- Joins a ring gear to the first turning housing of a robot's wrist, and carries a bearing for the sleeve inside it. Heights are from the housing's face, minus toward the gear.
- Housing: 110 mm pilot bore; eight M5 threads on a 126 mm circle.
- Main bearing: inner ring 140 mm bore, 8 mm wide, from −8 to 0, to be clamped against the housing.
- Ring gear: bore 93 mm, from −34 to −13, fixed by three 4 mm radial pins at −18.
- Sleeve bearing: outer ring 96 mm, 8 mm wide, from −6 to +2, on a 0.5 mm shim. Its retainer needs eight M3 threads on a 103 mm circle, 6 mm above the ring.
- A part of 86 mm diameter turns inside.
- Peak torque 115 N m; grease; 300 a year.

All the neighbours share one axis here, so I turn the hub in one piece from C45 and grind its seats. The gear is separate, so the hub needs no tooth steel.

- *Neck:* 93.04 mm outside, a light press in the gear, and 87 mm inside, 0.5 mm clear of the turning part. The wall is 3 mm. Each pin carries 115 ÷ 3 ÷ 0.0465 ≈ 820 N.
- *Flange:* 147 mm in diameter and 5 mm thick, with a shoulder behind the main bearing's inner ring. The 140 mm seat stops 0.15 mm short of the housing, so the eight M5 screws clamp the ring and not the hub.
- *Pilot:* 109.92 mm, standing 8 mm into the housing to centre it.
- *Inside:* a 96 mm bore takes the sleeve bearing, with a floor below the shim. The M3 threads sit in the 7 mm rim round it.

Friction on the clamped ring's faces carries the torque: 8 × 9 kN × 0.12 × 0.07 m ≈ 600 N m.

The part in build123d (millimetres):

```python
"""J4 gear hub. The housing's face is at z = -56, and the gear lies toward -z."""

import math
from types import SimpleNamespace as Sizes
from build123d import *

def polar(radius, angle):
    return (radius * math.cos(math.radians(angle)), radius * math.sin(math.radians(angle)))


def circle_of(diameter, count, start=0.0):
    return [polar(diameter / 2, start + 360 * k / count) for k in range(count)]


PITCH = {3: 0.5, 4: 0.7, 5: 0.8, 6: 1.0, 8: 1.25, 10: 1.5, 12: 1.75, 16: 2.0, 20: 2.5}
TAP_DRILL = {3: 2.5, 4: 3.3, 5: 4.2, 6: 5.0, 8: 6.8, 10: 8.5, 12: 10.2, 16: 14.0, 20: 17.5}
CLEAR = {3: 3.4, 4: 4.5, 5: 5.5, 6: 6.6, 8: 9, 10: 11, 12: 13.5}
DRILL_POINT = 140
FIT = 0.02
LEAD = 0.5
NIP = 0.15  # the hub stops this far short of the housing, so that the screws clamp the main bearing's inner ring
GEARHEAD = Sizes(body=50, length=45, adapter=27, pilot=32, boss=4, circle=42, shaft=12, shoulder=6, reach=26, ratio=10)
SPUR = 1.25
TRAINS = {4: Sizes(pinion=17, ring=83, angle=90, low=-90, width=11, clock=-45, cap=0, key=0),
          5: Sizes(pinion=18, ring=78, angle=22, low=-102, width=10, clock=-45, cap=-45, key=10),
          6: Sizes(pinion=20, ring=66, angle=158, low=-113, width=9, clock=45, cap=39, key=-10)}
BUSH_LENGTH = 64
ECCENTRIC = 0.3
THRUST = 1
END_FLOAT = 0.4
for train in TRAINS.values():
    train.at = polar(SPUR * (train.pinion + train.ring) / 2, train.angle)
    train.bush_at = tuple(a + b for a, b in zip(train.at, polar(ECCENTRIC, train.angle + 90)))
    train.bush_top = train.low - 1 - THRUST - END_FLOAT
    train.bush_low = train.bush_top - BUSH_LENGTH
    train.phase = train.angle + 180 + (180 + train.angle * train.ring) / train.pinion
    train.holes = [(train.at[0] + x, train.at[1] + y) for x, y in circle_of(GEARHEAD.circle, 4, 45)]
J4_HUB_BACK = -69
J4_BEARING_Z = -64
J4_BEARING = (140, 156, 8)
SLEEVE_BEARING = (80, 96, 8)
J4_FACE = J4_BEARING_Z + J4_BEARING[2]
SLEEVE_Z = -62
J4_HUB_HOLES = circle_of(126, 8, 22.5)
SHIM = 0.5  # nominal: a shim of 0.2 to 0.8 under the sleeve bearing sets the sleeve's place on its axis
J4_NECK, J4_GEAR_BOSS, J4_PIN_Z, J4_HUB_TOP = (43.5, 46.5), 49.7, -74, -48
GEAR_PIN = (4, 6)
RETAINER = Sizes(bore=45.3, rim=54.5, low=J4_HUB_TOP + SHIM, top=-43.5, holes=circle_of(103, 8))  # clamps the sleeve bearing's outer ring on its shim
WRIST_PILOT = 55
OUTWARD = Rot(90, 0, 0)
HOME = Location()


def lift(z):
    return Pos(0, 0, z)


def broken(profile):
    """The corners of a turned profile; a third number chamfers that corner."""
    points = []
    for before, here, after in zip(profile[-1:] + profile, profile, profile[1:] + profile[:1]):
        if len(here) == 2:
            points.append(here)
            continue
        for other in (before, after):
            part = here[2] / math.dist(here[:2], other[:2])
            points.append((here[0] + (other[0] - here[0]) * part, here[1] + (other[1] - here[1]) * part))
    return points


def polygon(points, radius=0):
    with BuildSketch() as sketch:
        with BuildLine():
            Polyline(*points, close=True)
        make_face()
        if radius:
            fillet(sketch.vertices(), radius)
    return sketch.face()


def turned(profile, at=HOME, mode=Mode.ADD):
    """Revolves (radius, z) corners about the z axis of a frame."""
    revolve(at * OUTWARD * polygon(broken(profile)), Axis(at.position, Plane(at).z_dir), mode=mode)


def bored(profile, at, points=((0, 0),)):
    """Cuts a hole of this (radius, z) wall at each point of a frame."""
    tool = Solid.revolve(OUTWARD * polygon(broken([(0, profile[0][1]), *profile, *([(0, profile[-1][1])] if profile[-1][0] else [])])), 360, Axis.Z)
    add([at * Pos(*point) * tool for point in points], mode=Mode.SUBTRACT)


def drill_tip(diameter, depth, point=DRILL_POINT):
    return [(diameter / 2, -depth), (0, -depth - diameter / 2 / math.tan(math.radians(point / 2)))]


def drilled(at, points, diameter, depth, blind=False):
    bored([(diameter / 2, 0), *drill_tip(diameter, depth)[:1 + blind]], at, points)


def tapped(at, points, size, depth):
    """Blind threads, drilled three pitches deeper."""
    core = TAP_DRILL[size]
    bored([(size / 2, 0), (size / 2, -depth), (core / 2, -depth), *drill_tip(core, depth + 3 * PITCH[size])], at, points)


def radial(radius, angle, z):
    """A frame on a cylinder, with z pointing outward."""
    return Rot(0, 0, angle) * Pos(radius, 0, z) * Rot(0, 90, 0)


def gear_pins():
    return [radial(J4_GEAR_BOSS, 120 * k, J4_PIN_Z) for k in range(3)]


def pinned():
    for frame in gear_pins():
        drilled(frame, [(0, 0)], GEAR_PIN[0], 2 * GEAR_PIN[1])


def j4_gear_hub_profile():
    seat, bore, floor = J4_BEARING[0] / 2, SLEEVE_BEARING[1] / 2, SLEEVE_Z - SHIM
    inside, neck, pilot, low, face = J4_NECK[0], J4_NECK[1] + FIT, WRIST_PILOT - 2 * FIT, TRAINS[4].low, J4_FACE - NIP
    return [(inside, low, LEAD), (neck, low, LEAD), (neck, J4_HUB_BACK), (73.5, J4_HUB_BACK, LEAD), (73.5, J4_BEARING_Z), (seat, J4_BEARING_Z),
            (seat, face, LEAD), (pilot, face), (pilot, J4_HUB_TOP, LEAD), (bore, J4_HUB_TOP, LEAD),
            (bore, floor), (RETAINER.bore, floor), (RETAINER.bore, floor - 1), (inside, floor - 2.5)]


with BuildPart() as part:
    turned(j4_gear_hub_profile())
    pinned()
    drilled(lift(J4_FACE), J4_HUB_HOLES, CLEAR[5], J4_FACE - J4_HUB_BACK)
    tapped(lift(J4_HUB_TOP), RETAINER.holes, 3, 7)

result = part.part
```
